Customers bolt their grippers to this part, the last one of a 10 kg robot arm, and change them often. Its outer face, the datum, must take tools to ISO 9409-1-50-4-M6 that centre in the recess; 27 mm behind it lies a torque sensor, 77.88 mm across, with eight M4 threads on a 68 mm circle from 22.5° and a 3 mm hole on the same circle at -45° for clocking. The sensor carries a 52 mm circuit board, which reaches 4.6 mm toward the datum, and wires from its two plugs, 12 mm either side of the centre along x, come within 9.5 mm of it; a painted collar sits with its 78 mm bore 6 to 14 mm behind the datum, runs on round the flange to 27.3 mm with a wall at least 88 mm inside, and is clocked by a 3 mm pin at 90°. Peaks are 70 N m of torque and 107 N m of tilting, no dirt may enter through the tool's holes, and the yearly number is 800.

Frequent tool changes wear threads, and tilting puts 2 × 107 / (4 × 0.025) = 2140 N on one M6. I choose C45 over aluminium for that, with nickel against rust. The body is turned, then milled and drilled.

The standard fixes the face: four M6 on 50 mm, a 6 mm pin hole and a 31.5 mm recess. All are blind, so dirt stays out. The threads are 10.5 mm deep with drill points to 13.5 mm, so the floor is 16 mm thick. The wires would hit that floor, so a trough of 56 × 18 mm between the threads goes down to 7 mm from the face.

Eight M4 screws enter from the tool side, their heads sunk in counterbores 9 mm deep. To hold them the face is 78 mm across, not the standard's 63 mm. At the back, a 2 mm deep rim of 78 mm bore centres the flange on the sensor. Outside, a step to 83 mm stops the collar at 14 mm. Two blind 3 mm holes hold pins that clock sensor and collar.

The model, in FreeCAD:

```python
"""Tool flange."""

import math

import FreeCAD as App
import Part
from FreeCAD import Vector

SLIP = 0.04  # play of a pilot, taken off the spigot
LEAD = 0.5  # lead-in chamfer
EDGE_BREAK = 0.4  # on cut edges that a hand meets
PITCH = {2.5: 0.45, 3: 0.5, 4: 0.7, 5: 0.8, 6: 1, 8: 1.25, 10: 1.5, 12: 1.75}
CLEAR = {2.5: 2.7, 3: 3.4, 4: 4.5, 5: 5.5, 6: 6.6, 8: 9, 10: 11, 12: 14}
COUNTERBORE = {2.5: 5, 3: 6, 4: 7.5, 5: 9, 6: 10.5}


class SENSOR_78:
    """Hub, four slender spokes and rim; with the web that the rim is screwed to. Here the flange takes the web's place, and has its opening."""

    rim = (78, 59)  # outside, inside
    rim_bolts = (4, 68, 8, 22.5)  # thread, circle, count, first angle
    web = (9, 58)  # thickness, opening


def polar(radius, angle):
    return Vector(radius * math.cos(math.radians(angle)), radius * math.sin(math.radians(angle)), 0)


REGISTER = 2  # depth of a pilot's recess
FLANGE = (78, 27, 16)  # tool flange: diameter, length, floor
UP = Vector(0, 0, 1)
DOWN = Vector(0, 0, -1)
TOOL_BOLTS = (6, 50, 4, 45)  # ISO 9409-1-50-4-M6
TOOL_THREAD = 10.5  # depth: these holes and the pin's are blind
TOOL_PIN = (6, 8)  # diameter, depth
PLUG_TROUGH = (56, 18, 7)  # in the flange's floor, between the tool's threads, for the sensor's plugs: length, width, its own floor
CLOCK_PIN = (3, 8, 5.5)  # one clocks the flange on the sensor, and one the collar on the flange: diameter, length, depth in the flange
FLANGE_DOWEL = polar(SENSOR_78.rim_bolts[1] / 2, 45)  # as seen from the tool, so at -45 degrees here
TOOL_RECESS = (31.5, 4)
COLLAR = (6, 27.3, 46, 49, 8)  # from and to above the flange face, radii there, floor


def spots(bolts):
    _, circle, count, first = bolts
    return [polar(circle / 2, first + k * 360 / count) for k in range(count)]


def chamfered(corners):
    """Points (radius, z) of a turned outline; a corner's third number is its chamfer."""
    points = []
    for k, (r, z, *size) in enumerate(corners):
        if not size:
            points.append((r, z))
            continue
        for other in (corners[k - 1], corners[(k + 1) % len(corners)]):
            share = size[0] / math.dist((r, z), other[:2])
            points.append((r + share * (other[0] - r), z + share * (other[1] - z)))
    return points


def half_section(corners):
    points = [Vector(r, 0, z) for r, z in chamfered(corners)]
    return Part.Face(Part.makePolygon(points + points[:1]))


def holes(points, diameter, depth, direction=UP):
    """Cylinders that go into the part from their mouths."""
    return [Part.makeCylinder(diameter / 2, depth, point, direction) for point in points]


def pilot_depth(thread, depth):
    return depth + 3 * PITCH[thread]


def blind_threads(points, thread, depth):
    """Tapped holes that go up from the flange face."""
    return holes(points, thread, depth) + holes(points, thread - PITCH[thread], pilot_depth(thread, depth))


def pin_hole(diameter, depth, mouth, direction=UP):
    """Reamed and blind."""
    return holes([mouth], diameter, depth, direction) + holes([mouth], diameter - 0.2, depth + 1, direction)


def slot(length, width, z, height):
    """Round-ended slot along x, up from z."""
    x, y = (length - width) / 2, width / 2
    outline = Part.Wire([
        Part.LineSegment(Vector(-x, -y, z), Vector(x, -y, z)).toShape(),
        Part.Arc(Vector(x, -y, z), Vector(x + y, 0, z), Vector(x, y, z)).toShape(),
        Part.LineSegment(Vector(x, y, z), Vector(-x, y, z)).toShape(),
        Part.Arc(Vector(-x, y, z), Vector(-x - y, 0, z), Vector(-x, -y, z)).toShape(),
    ])
    return Part.Face(outline).extrude(Vector(0, 0, height))


def tool_flange_section():
    (outside, length, floor), (recess, depth) = FLANGE, TOOL_RECESS
    shoulder, room = COLLAR[0] + COLLAR[4], SENSOR_78.web[1] / 2
    return [(0, depth), (recess / 2, depth), (recess / 2, 0, LEAD), (outside / 2 - SLIP / 2, 0, LEAD), (outside / 2 - SLIP / 2, shoulder), (outside / 2 + 2.5, shoulder), (outside / 2 + 2.5, length + REGISTER, LEAD),
            (SENSOR_78.rim[0] / 2, length + REGISTER, LEAD), (SENSOR_78.rim[0] / 2, length), (room, length, LEAD), (room, floor), (0, floor)]


FLANGE_GRIP = 18  # under the heads of the flange's screws


def clock_pin_mouths():
    """The mouths of their holes in the flange, and the way in: for the sensor, for the collar."""
    on_sensor = Vector(FLANGE_DOWEL.x, -FLANGE_DOWEL.y, FLANGE[1])
    on_collar = polar(FLANGE[0] / 2, 90) + Vector(0, 0, COLLAR[0] + COLLAR[4] - 2.5)
    return [(on_sensor, DOWN), (on_collar, Vector(0, -1, 0))]


flange = half_section(tool_flange_section()).revolve(Vector(0, 0, 0), UP, 360)
flange = flange.cut(slot(PLUG_TROUGH[0], PLUG_TROUGH[1], PLUG_TROUGH[2], FLANGE[2]))

cuts = blind_threads(spots(TOOL_BOLTS), TOOL_BOLTS[0], TOOL_THREAD)
cuts += pin_hole(*TOOL_PIN, Vector(0, -TOOL_BOLTS[1] / 2, 0))
for mouth, direction in clock_pin_mouths():
    cuts += pin_hole(CLOCK_PIN[0], CLOCK_PIN[2], mouth, direction)
cuts += holes(spots(SENSOR_78.rim_bolts), CLEAR[4], FLANGE[1])
cuts += holes(spots(SENSOR_78.rim_bolts), COUNTERBORE[4], FLANGE[1] - FLANGE_GRIP)
for tool in cuts:
    flange = flange.cut(tool)
flange = flange.removeSplitter()

mouths = [e for e in flange.Edges
          if abs(e.CenterOfMass.z) < 1e-4 and isinstance(e.Curve, Part.Circle) and e.Curve.Radius < COUNTERBORE[4]]
flange = flange.makeChamfer(EDGE_BREAK, mouths)

result = flange
Part.show(result)
```
